Inside an oven door's thin sheet pan, 514.6 mm high inside, one upright on each side has to carry two spring-loaded posts of a glass pane, and the same part should serve latch side and hinge side, 1,200 a year. From the posts' line at mid-height, the posts stand 182 mm up and down, push back with 34 N each, and seat on 1 mm washers 10.5 mm off the pan's skin, with M5 threads that reach 9.5 mm below the seat; the pan's side wall is 41.8 mm outboard. At the latch, an M8 pivot passes 22 mm outboard with M5 screws 30 mm above and below; at the hinge, 16 mm square blocks start 25.8 mm outboard and need backing 1.2 mm off the skin, and the open door can press on rubber buffers with 842 N each, 10 mm outboard and 242 mm up and down.

The skin alone would dent at the buffers and flex under the posts. A hat section of 1.2 mm DC01, laser cut, folded and spot welded in by its brims, stiffens it at both places.

The hat is 9.5 mm high, which puts the washers' tops at 10.5 mm and leaves 1 mm between the screws' tips and the skin. Its crown has two 6.4 mm holes for M5 clinch nuts, since nobody can reach inside with a spanner.

It is 22 mm wide, so its outer wall stands 9.8 to 11 mm from the posts' line. The buffers push at 10 mm, almost straight into that wall. The length of 512 mm carries it past the buffers at both ends.

One brim is short. The other reaches 39 mm outboard, where it doubles the skin behind the latch or lies under the hinge blocks. The latch holes are in every stile, so one part, turned round, fits either side.

The part in FreeCAD (millimetres):

```python
"""Door stile. Hat section inside the door: it carries two pane posts and backs the skin at the buffers; its wide brim backs the latch or the hinge blocks.

Drawn lying on its brims, from the posts' line at mid-height on the pan's skin: x points outboard, y up the door, z off the skin.
"""

import FreeCAD as App
import Part
from FreeCAD import Vector

SHEET = 1.2
FREE_HOLE = {5: 6, 6: 7.5, 8: 9}
CLINCH = {4: (5.4, 7.9, 2), 5: (6.4, 8.7, 2), 6: (8.7, 11, 4)}  # thread: hole, body, height
POST = 182  # the pane's four shoulder screws, each way from the door's middle
STILE_L, STILE_W, STILE_H, STILE_INNER, STILE_OUTER = 512, 22, 9.5, 22, 39
LATCH_OFFSET = 204
ROSE_SCREW = 30
Y = Vector(0, 1, 0)


def rounded(points, radii):
    """Face inside a closed outline with square corners, each rounded to its radius (0: sharp)."""
    corners = []
    for k, (p, r) in enumerate(zip(points, radii)):
        u = (points[k - 1] - p).normalize()
        v = (points[(k + 1) % len(points)] - p).normalize()
        corners.append((p + u * r, p + (u + v) * (r * (1 - 0.5 ** 0.5)), p + v * r))
    edges = []
    for k, (start, middle, end) in enumerate(corners):
        edges.append(Part.makeLine(corners[k - 1][2], start))
        if radii[k]:
            edges.append(Part.Arc(start, middle, end).toShape())
    return Part.Face(Part.Wire(edges))


def folded(y, line, t=SHEET, r=None):
    """Section across y of a sheet with square folds of inside radius r: one face follows the line of x and z, the metal lies to its left."""
    r, face = r or t, [Vector(x, y, z) for x, z in line]
    lefts = [(b - a).cross(Y).normalize() for a, b in zip(face, face[1:])]
    back = [face[0] + lefts[0] * t, *(p + (a + b) * t for p, a, b in zip(face[1:], lefts, lefts[1:])), face[-1] + lefts[-1] * t]
    face_radii, back_radii = [0], [0]
    for a, b in zip(lefts, lefts[1:]):
        outside, inside = (face_radii, back_radii) if a.cross(b).y < 0 else (back_radii, face_radii)
        inside.append(r)
        outside.append(r + t)
    face_radii.append(0)
    back_radii.append(0)
    return rounded(face + back[::-1], face_radii + back_radii[::-1])


def holes(shape, z, places, d, depth=4):
    """The shape with holes along z, that deep to each side of the height z."""
    return shape.cut([Part.makeCylinder(d / 2, 2 * depth, Vector(x, y, z - depth)) for x, y in places])


half, under = STILE_W / 2 - SHEET, STILE_H - SHEET
section = folded(-STILE_L / 2, [(-STILE_INNER, 0), (-half, 0), (-half, under), (half, under), (half, 0), (STILE_OUTER, 0)])
part = section.extrude(Vector(0, STILE_L, 0))
part = holes(part, STILE_H, [(0, -POST), (0, POST)], CLINCH[5][0])
part = holes(part, 0, [(LATCH_OFFSET - POST, 0)], FREE_HOLE[8])
part = holes(part, 0, [(LATCH_OFFSET - POST, s * ROSE_SCREW) for s in (-1, 1)], FREE_HOLE[5])

result = part
Part.show(result)
```
